A flat water tank under a floor robot's tail needs an upper half that closes it for good, holds it to the robot and lets the owner fill it; 100,000 are needed a year. From above, the tank is part of a disc of 129 mm radius behind a line 48 mm behind the disc's centre; the lower half, moulded in ABS, has walls 1.5 mm thick that end 1.5 mm below the top plane, four posts to the same height, energy directors 0.4 mm high on both, and, in its middle, 9.4 mm free below that plane. The top plane lies flat against the robot, where magnets of 10 x 3 mm wait 92 mm to either side and 70 mm behind the centre for equal ones in the tank; a soft plug for a 12 mm hole comes with a 1.5 mm thick pull tab, 21 mm long, and a tether to a 3.2 mm hole 20 mm away, both made for a 1.5 mm wall.

The joint must stay tight under water for years, so the top is moulded in ABS and welded to the lower half by ultrasound. A tongue 1.35 mm deep runs inside the lower wall with 0.15 mm of gap and centres the halves. The 1.5 mm plate also lands on the four posts, which tie it down in the middle.

Nothing may stand above the top plane. The plug therefore lies in a pocket 2 mm deep, and beside it a scoop 6 mm deep lets a fingertip under the tab. With its 1.5 mm floor the scoop reaches 7.5 mm down, inside the 9.4 mm available. The pocket's floor keeps the 1.5 mm that plug and tether need.

Each magnet sits in a pocket 10.1 mm wide and 3 mm deep, open at the top, so that it meets its partner face to face. It is glued in, or its partner would pull it out. The plastic below stays closed, so the water in the tank doesn't reach the magnets.

The model, in CadQuery:

```python
"""Tank top. The origin is the disc's centre at floor level, 16.4 below the top plane; y points forward and z up."""

import math
import cadquery as cq

DRAFT, RIB_DRAFT = 1, 0.6
TANK_R = 129
TANK_FRONT = -48
TANK_TOP = 16.4
TANK_WALL = 1.5
TANK_MAGNETS, FILLER = [(92, -70), (-92, -70)], (-10, -100)
TIP_R = 8


def polar(r, angle):
    return r * math.cos(math.radians(angle)), r * math.sin(math.radians(angle))


def slope(angle):
    return math.tan(math.radians(angle))


def segment(z, grow=0):
    """The part of the disc that lies behind TANK_FRONT, its two tips rounded, drawn at height z and offset outward."""
    reach = TANK_R - TIP_R + 0.01
    y = TANK_FRONT - TIP_R
    x = math.sqrt(reach**2 - y**2)
    angle = math.degrees(math.atan2(y, x) - math.acos((TANK_R - TIP_R) / reach))
    r, disc_r = TIP_R + grow, TANK_R + grow
    rim_x, rim_y = polar(disc_r, angle)
    end_x, end_y = polar(r, angle)
    mid_x, mid_y = polar(r, (angle + 90) / 2)
    return (
        cq.Workplane("XY", origin=(0, 0, z))
        .moveTo(x, y + r)
        .lineTo(-x, y + r)
        .threePointArc((-x - mid_x, y + mid_y), (-x - end_x, y + end_y))
        .lineTo(-rim_x, rim_y)
        .threePointArc((0, -disc_r), (rim_x, rim_y))
        .lineTo(x + end_x, y + end_y)
        .threePointArc((x + mid_x, y + mid_y), (x, y + r))
        .close()
    )


def drafted(x0, x1, floor, grow=0):
    """A rounded pocket beside the filler that has its size at the top plane and narrows toward its floor by the draft."""
    depth = TANK_TOP - floor

    def oblong(grow):
        return cq.Sketch().rect(x1 - x0 + 2 * grow, 20 + 2 * grow).vertices().fillet(8 + grow)

    return (
        cq.Workplane("XY", origin=(FILLER[0] + (x0 + x1) / 2, FILLER[1], TANK_TOP))
        .placeSketch(
            oblong(grow),
            oblong(grow - depth * slope(DRAFT)).moved(cq.Location(cq.Vector(0, 0, -depth))),
        )
        .loft(ruled=True)
    )


TANK_SEAM = TANK_TOP - TANK_WALL
FILLER_D = 12
TANK_TONGUE, TONGUE_GAP, TETHER, TETHER_D = 1.35, 0.15, 20, 3.2

dimple, scoop = TANK_TOP - 2, TANK_TOP - 6
pockets = ((-TETHER - 5, 20, dimple), (10, 36, scoop))  # the plug lies sunk; a finger gets under its tab

# a tongue locates it for welding
tongue = (
    segment(TANK_SEAM - TANK_TONGUE, -TANK_WALL - TONGUE_GAP)
    .extrude(TANK_TONGUE)
    .cut(segment(TANK_SEAM - TANK_TONGUE, -TANK_WALL - 1.3).extrude(TANK_TONGUE))
)
magnet_posts = (
    cq.Workplane("XY", origin=(0, 0, TANK_TOP - 4.4))
    .pushPoints(TANK_MAGNETS)
    .circle(13 / 2)
    .extrude(4.4 - TANK_WALL, taper=-RIB_DRAFT)
)
top = (
    segment(TANK_SEAM)
    .extrude(TANK_WALL)
    .union(tongue)
    .union(magnet_posts)
    .copyWorkplane(cq.Workplane("XY", origin=(0, 0, TANK_TOP)))
    .pushPoints(TANK_MAGNETS)
    .hole(10.1, 3)
)

for x0, x1, floor in pockets:
    top = top.union(drafted(x0, x1, floor - TANK_WALL, TANK_WALL))
for x0, x1, floor in pockets:
    top = top.cut(drafted(x0, x1, floor))

result = (
    top.copyWorkplane(cq.Workplane("XY", origin=(FILLER[0], FILLER[1], dimple)))
    .pushPoints([(0, 0)])
    .hole(FILLER_D, TANK_WALL)
    .copyWorkplane(cq.Workplane("XY", origin=(FILLER[0], FILLER[1], dimple)))
    .pushPoints([(-TETHER, 0)])
    .hole(TETHER_D, TANK_WALL)
)
```
